Design one side wall of the hollow arm by which a simulator cockpit hangs from a pair of its legs. Measure outward and up from the lower edge of the floor frame's outer face, which is 60 mm high with 5 mm corner radii and carries the arm's foot. The leg joints lie 562 mm out and 589 mm up. A 12 mm head plate that holds them butts against the wall from 470 to 597 mm out, with its underside 642 mm up. The opposite wall is 344 mm away, and 3 mm skins close the arm above and below. A cover over the arm's head needs its side closed up to a line through (482, 742), (523, 780) and (600, 780). This wall takes up to 5.9 kN upward at the joints, and the load swings all day. There is one arm on each side; 60 walls a year.

A flat plate on edge carries the upward load best, so I cut the whole profile by laser from 8 mm S235, 600 mm wide and 778 mm high. It needs no bend, and turned over it fits the other arm.

The foot is 54 mm high and stays within the 60 mm frame face.

From there the wall climbs steeply, then turns level toward the joints. The level part is 83 mm deep. The wall is weakest just above the foot, 52 mm deep and 537 mm inboard of the joints. With half of each skin: 5.9 kN × 537 mm / 27,200 mm³ = 116 MPa, against 235 MPa yield. That covers the peak. For the load that swings all day the welds count: they bear a range of 66 MPa for good, which is a swing of 66 MPa × 27,200 mm³ / 537 mm = 3.3 kN. Loaded, and shaken 0.3 g each way, the welds at the arm's root see a range of 40 MPa.

The inner corner has a 60 mm radius, which spreads the stress where the load turns downward. The outer corner has 125 mm, so that the skin can be rolled round it. At the outer end a horn rises above the arm to close the side of the head's cover.

The part in FreeCAD (millimetres):

```python
"""Arm rear plate.

The sizes below count outward from the simulator's middle and up from the ground; the brief's datum lies at 640 out and 630 up.
The finished solid has its origin at the inner foot of the horn, 482 out and 725 up from that datum. Its x points up and its y outward;
the face away from the opposite wall is at z = 0, and the other at z = -8."""

import FreeCAD as App
import Part
from FreeCAD import Vector

FRAME_TUBE = (40, 60, 3, 4)
HEAD_Z = 1272
FLOOR_Z = 690
FRAME_Z = FLOOR_Z - FRAME_TUBE[1]
ARM_PLATE = 8
ARM_FOOT, ARM_HEEL, ARM_KNEE, ARM_CROOK, ARM_END, ARM_TOP = 640, 675, 860, 915, 1240, 1355
KNEE_R, CROOK_R = 125, 60
HORN = [(ARM_END, 1410), (1163, 1410), (1122, 1372), (1122, ARM_TOP)]


def own(out, up):
    """A point of the arm in the plate's own frame, from the inner foot of the horn."""
    return Vector(up - HORN[-1][1], out - HORN[-1][0], 0)


def round_corner(solid, corner, radius):
    """Rounds the edge that runs through the plate's thickness at a corner."""
    middle = corner - Vector(0, 0, ARM_PLATE / 2)
    edges = [e for e in solid.Edges if (e.CenterOfMass - middle).Length < 1e-3]
    return solid.makeFillet(radius, edges)


TREAD_LINE = [(ARM_KNEE, ARM_TOP), (ARM_FOOT, FLOOR_Z - FRAME_TUBE[3])]
UNDER_LINE = [(ARM_FOOT, FRAME_Z + 2), (ARM_HEEL, FRAME_Z + 2), (ARM_CROOK, HEAD_Z), (ARM_END, HEAD_Z)]

outline = [own(r, z) for r, z in TREAD_LINE + UNDER_LINE + HORN]
plate = Part.Face(Part.makePolygon(outline + outline[:1])).extrude(Vector(0, 0, -ARM_PLATE))
plate = round_corner(plate, outline[0], KNEE_R)
plate = round_corner(plate, outline[4], CROOK_R)

result = plate
Part.show(result)
```
